- Leads the magnetic flux round the coil of a breaker's short-circuit release, and holds the fixed core.
- Datum: the coil's axis, and the core's shoulder, which seats against the yoke from below.
- Core: 5 mm neck, 7.1 mm shoulder.
- Bobbin: 9 mm across, from the datum down through the yoke's lower side.
- Coil: 17.4 mm outside. It reaches 14 mm below the datum at the front and 16.1 mm at the rear. From 4.9 mm behind the axis its top end rises 0.3 mm above the datum.
- Case: slots 14.1 mm apart hold the side edges. A lip 5 to 10.6 mm ahead of the axis rises to 17.1 mm below the datum; a wall stands 10.6 mm ahead.
- The open contact arm's hub, radius 3.8 mm, is centred 10 mm ahead and 9.6 mm above. It needs 5 mm of air.
- Indoors; 200,000 a year.

Soft steel DC01 takes the flux, and a strip 14 x 1.5 mm, bent round the coil, gives it 21 mm² of section. Beside the bobbin's hole only (14 − 9.3) × 1.5 = 7 mm² is left. The flux that enters behind the axis, about half, must pass there: half the flux in a third of the section is 1.5 times the strip's flux density, so the yoke saturates there first. A progressive die pierces and bends it, and zinc plating protects it.

The upper front corner is cut off at a slant. A square one would lie 9.6 − 3.8 − 1.5 = 4.3 mm below the arm's hub, short of the 5 mm of air. The slant gives about 5.6 mm.

The lower leg rises 4° towards the front. Level, it would run 0.8 mm into the case's lip. The coil's first turn climbs the same way, so there is room. But at the lip's rear edge, 11.5 mm from the leg's end, the leg has risen only 11.5 × tan 4° = 0.8 mm, which leaves no air over a lip 17.1 mm below the datum. A steeper leg would need other slots in the case and crowd the bobbin in its hole, so the case's designer is asked to lower the lip by 0.2 mm, to 17.3 mm below the datum; this must be done before the case's mould is made. That gives the leg 0.2 mm of air there, and more towards the front.

The front wall stands 9 mm from the axis, 0.3 mm clear of the coil. The upper leg stops 4.3 mm behind the axis, where the coil's end rises past it.

A 9.3 mm hole in the lower leg passes the bobbin with 0.15 mm at the left and right. As the leg is tilted, about 0.07 mm is left at the front and 0.1 mm at the rear. A 5.2 mm hole above takes the core's neck.

CAD program (OpenSCAD, mm):

```openscad
// Yoke. The datum (coil's axis, core's shoulder) lies at y = -37.5, z = 42.4; the front is toward -y.

$fn = 96;

PLAY = 0.2;
FIT = 0.15;
COIL_Y = -37.5;
YOKE_LO = 24.5;
YOKE_HI = 43.9;
BOBBIN_D = 9;
YOKE_TILT = 4;  // its lower leg rises over the lip of the case
YOKE_HOLE = BOBBIN_D + 2 * FIT;
CORE_NECK = 5;

YOKE_T = 1.5;  // sheet thickness
YOKE_R = 0.8;  // inner bend radius
YOKE_W = 14;
YOKE_PATH = [  // middle of the sheet, as [y, z]
    [-31, YOKE_LO + 0.75],
    [-47.25, YOKE_LO + 0.75 + 16.25 * tan(YOKE_TILT)],
    [-47.25, 40.3],
    [-42.6, YOKE_HI - 0.75],  // its slanted corner keeps clear of the open arm
    [-33.2, YOKE_HI - 0.75]
];

BEND_STEPS = 24;

function dir(a) = [cos(a), sin(a)];
function heading(p, q) = atan2(q[1] - p[1], q[0] - p[0]);

// Clockwise bend at p, from heading a to heading b:
// r is the radius of the middle line, d the distance to its left.
function bend(p, a, b, r, d) =
    let (centre = p - r / cos((a - b) / 2) * dir((a + b) / 2 + 90))
    [for (i = [0:BEND_STEPS])
        centre + (r + d) * dir(a + (b - a) * i / BEND_STEPS + 90)];

// One face of the sheet, at distance d to the left of the path.
function side(path, r, d) =
    let (
        n = len(path),
        h = [for (i = [0:n - 2]) heading(path[i], path[i + 1])]
    )
    concat(
        [path[0] + d * dir(h[0] + 90)],
        [for (i = [1:n - 2]) each bend(path[i], h[i - 1], h[i], r, d)],
        [path[n - 1] + d * dir(h[n - 2] + 90)]
    );

function reversed(v) = [for (i = [len(v) - 1:-1:0]) v[i]];

module strip_section(path, t, r) {
    polygon(concat(
        side(path, r + t / 2, t / 2),
        reversed(side(path, r + t / 2, -t / 2))
    ));
}

module make_strip(path, t, r, w) {
    rotate([90, 0, 90])
        linear_extrude(height = w, center = true)
            strip_section(path, t, r);
}

// Hole through the leg that ends at the given point, on the coil's axis.
module leg_hole(end, tilt, d) {
    translate([0, end[0], end[1]])
        rotate([-tilt, 0, 0])
            translate([0, COIL_Y - end[0], 0])
                cylinder(d = d, h = 2 * YOKE_T, center = true);
}

module yoke() {
    difference() {
        make_strip(YOKE_PATH, YOKE_T, YOKE_R, YOKE_W);
        leg_hole(YOKE_PATH[0], YOKE_TILT, YOKE_HOLE);
        leg_hole(YOKE_PATH[len(YOKE_PATH) - 1], 0, CORE_NECK + PLAY);
    }
}

yoke();
```
